- One of three arms on the side brush of a floor robot; it holds a bristle tuft that sweeps dirt out of corners.
- Needed: 300,000 a year.
- Datum: the brush's axis at floor level; R outward, Z up.
- Hub: a seat at Z 10.5 with a 2.4 mm peg at R 8.6, whose head is formed at Z 13.5. The arm leaves through a gap 5.3 wide in the hub's rim, R 11.3 to 13. The hub's centre fills everything inside R 4.6.
- Tuft: nylon, root 3.2 wide and 1.8 high. It leaves the arm at R 34, Z 7.1, aimed 12 degrees down, and reaches the floor at R 75.
- The robot's underside is at Z 16 out to R 15.5, at Z 18 out to R 25, and falls to Z 10.6 at R 37.
- The brush turns at 150 rpm. If one tuft jams, it takes the full 0.1 N m.
- It strikes chair legs and skirtings all day.

An arm that hits furniture all day should bend and come back, so it is TPU, injected round the tuft. This grips 6 mm of the root and needs no glue or clip.

The arm is 5 mm wide, to pass the hub's gap. It is 3 mm thick at the hub, filling the height between seat and peg head, and 3.6 mm at the tip, which leaves 0.9 mm of TPU above and below the tuft. From the hub it runs level, then bends down and ends at the tuft's 12 degrees, well under the robot's belly.

A jammed tuft pulls with 0.1 / 0.075 = 1.3 N. At the hub's rim, 62 mm inward, that is 83 N mm on a section of 3 x 5, or 6.6 MPa, which TPU takes. One 2.4 mm hole fits the peg; the gap in the rim stops the arm from turning on it.

The part in FreeCAD (millimetres):

```python
"""Brush arm."""

import math
import FreeCAD as App
import Part
from FreeCAD import Vector


def toward(centre, distance, angle):
    """The point that lies a distance from centre, at an angle in degrees."""
    return centre[0] + distance * math.cos(math.radians(angle)), centre[1] + distance * math.sin(math.radians(angle))


BRUSH_ARM_R = 34
BRUSH_ROOT = 10.5
BRUSH_DROOP = 12
BRUSH_PEG_R = 8.6


def outline(corners):
    """A face in the XZ plane through corners (x, z, radius)."""
    points = [Vector(x, 0, z) for x, z, radius in corners]
    bends = []
    for k, (x, z, radius) in enumerate(corners):
        tip = points[k]
        if not radius:
            bends.append([tip])
            continue
        come = (tip - points[k - 1]).normalize()
        go = (points[(k + 1) % len(points)] - tip).normalize()
        half = come.getAngle(go) / 2
        run = radius * math.tan(half)
        middle = tip + (go - come).normalize() * (radius / math.cos(half) - radius)
        bends.append([tip - come * run, middle, tip + go * run])
    edges = []
    for before, bend in zip(bends[-1:] + bends, bends):
        edges.append(Part.LineSegment(before[-1], bend[0]).toShape())
        if len(bend) == 3:
            edges.append(Part.Arc(*bend).toShape())
    return Part.Face(Part.Wire(edges))


ARM_TIP = (BRUSH_ARM_R, 7.1)
ARM_LINE = [(5.6, BRUSH_ROOT + 1.5), (14.5, BRUSH_ROOT + 1.5), toward(ARM_TIP, -9, -BRUSH_DROOP), ARM_TIP]  # the middle of a brush arm: radius, height


def tuft_root(end):
    """The tuft's room in its arm, which aims it at the floor."""
    room = Part.makeBox(end + 6, 3.2, 1.8, Vector(-6, -1.6, -0.9))
    place = App.Placement(Vector(ARM_TIP[0], 0, ARM_TIP[1]), App.Rotation(Vector(0, 1, 0), BRUSH_DROOP))
    return room.transformed(place.toMatrix())


thick = (1.5, 1.5, 1.8, 1.8)
radii = (0, 6, 6, 0)
lower = [(r, z - t, radius) for (r, z), t, radius in zip(ARM_LINE, thick, radii)]
upper = [(r, z + t, radius) for (r, z), t, radius in zip(ARM_LINE, thick, radii)]
profile = outline(lower + upper[::-1])
profile.translate(Vector(0, -2.5, 0))
arm = profile.extrude(Vector(0, 5, 0))
arm = arm.cut(Part.makeCylinder(2.4 / 2, 3, Vector(BRUSH_PEG_R, 0, BRUSH_ROOT)))
arm = arm.cut(tuft_root(1))

result = arm
Part.show(result)
```
